The arms of a 45 mm toy astronaut are fixed, not jointed. One tool should serve left and right.

- Shoulder: a 2.5 mm round hole in the torso's side, its axis horizontal. Datum is the hole's centre at the torso's face. The torso is hollow behind a wall of 1.65 mm.
- The arm hangs down and outward, 17 degrees from upright.
- Wrist: the hand is a separate piece in another colour. It has a peg 1.8 mm in diameter and 2.6 mm long, in line with the arm.
- Both joints are cemented.
- The arm must stand clear of the torso all the way down, and survive being pulled by a child.
- 200,000 a year.

If the arm is round and its peg lies in its middle plane, turning it half round makes a left arm into a right one. So it is a turned shape: 4.4 mm across at the shoulder, 3.8 mm at the wrist, 10 mm from shoulder centre to wrist, with a 0.2 mm step below the shoulder like a sleeve's edge.

The 17 degrees are built into the peg, which leaves the arm at that angle and enters the torso level. The peg is 2.4 mm, with 0.1 mm for cement. A 3.6 mm boss round its root fills the gap to the torso and takes the bending when a child pulls. It ends 2.5 mm from the shoulder's centre, because the shoulder's rounded top reaches 2.42 mm. With a boss that ends at 2.3 mm, the shoulder would meet the torso first. The boss would then stand 0.1 mm off, and the bending would fall on the peg, which has only 0.3 of the boss's strength.

ABS, moulded, with one pin slide up the wrist. It forms a 1.9 mm socket, 2.9 mm deep, for the hand, and a thinner core beyond it that keeps the thick shoulder from sinking.

The part in build123d (millimetres):

```python
"""Figure arm. Hangs along -z from the shoulder; the same arm serves both sides.

The origin is the shoulder's centre. Once the arm is tilted into place, the hole's centre at the torso's face lies 2.5 mm inward of it and 0.6 mm below.
"""

from build123d import *

UP = (Align.CENTER, Align.CENTER, Align.MIN)
CEMENT_PLAY = 0.1  # on the diameter of a cemented peg
WAIST = (14, 6.2)
ARM_D = 4.4
WRIST_D = 3.8
ARM_L = 10
ARM_SPLAY = 17
ARM_X = 9.4  # far enough out for the boss to meet the torso before the shoulder's rounded top does
SHOULDER_CAP, SLEEVE_STEP = 2.6, 0.2
ARM_PEG, ARM_PEG_DROP, ARM_CORE, HAND_PEG = (2.4, 2), 0.6, 11, (1.8, 2.6)

with BuildPart() as part:
    with BuildSketch(Plane.XZ) as outline:
        Polygon((0, -ARM_L), (WRIST_D / 2, -ARM_L), (ARM_D / 2 - SLEEVE_STEP, -SHOULDER_CAP - SLEEVE_STEP), (ARM_D / 2, -SHOULDER_CAP), (ARM_D / 2, ARM_D / 2), (0, ARM_D / 2), align=None)
        fillet(outline.vertices().filter_by(lambda v: v.X > 0 and v.Y > 0), 1.3)
    revolve(axis=Axis.Z)
    with Locations(Rot(0, ARM_SPLAY, 0) * Location((0, 0, -ARM_PEG_DROP), (0, -90, 0))):
        Cylinder(ARM_D / 2 - 0.4, ARM_X - WAIST[0] / 2 + 0.1, align=UP)
        Cylinder(ARM_PEG[0] / 2, ARM_X - WAIST[0] / 2 + ARM_PEG[1], align=UP)
    chamfer(part.faces().sort_by(Axis.X)[0].edges(), 0.3)
    with Locations((0, 0, -ARM_L)):  # wrist socket and core
        Cone(HAND_PEG[0] / 2 - 0.05, HAND_PEG[0] / 2 - 0.2, ARM_CORE, align=UP, mode=Mode.SUBTRACT)
        Cylinder((HAND_PEG[0] + CEMENT_PLAY) / 2, HAND_PEG[1] + 0.3, align=UP, mode=Mode.SUBTRACT)

result = part.part
```
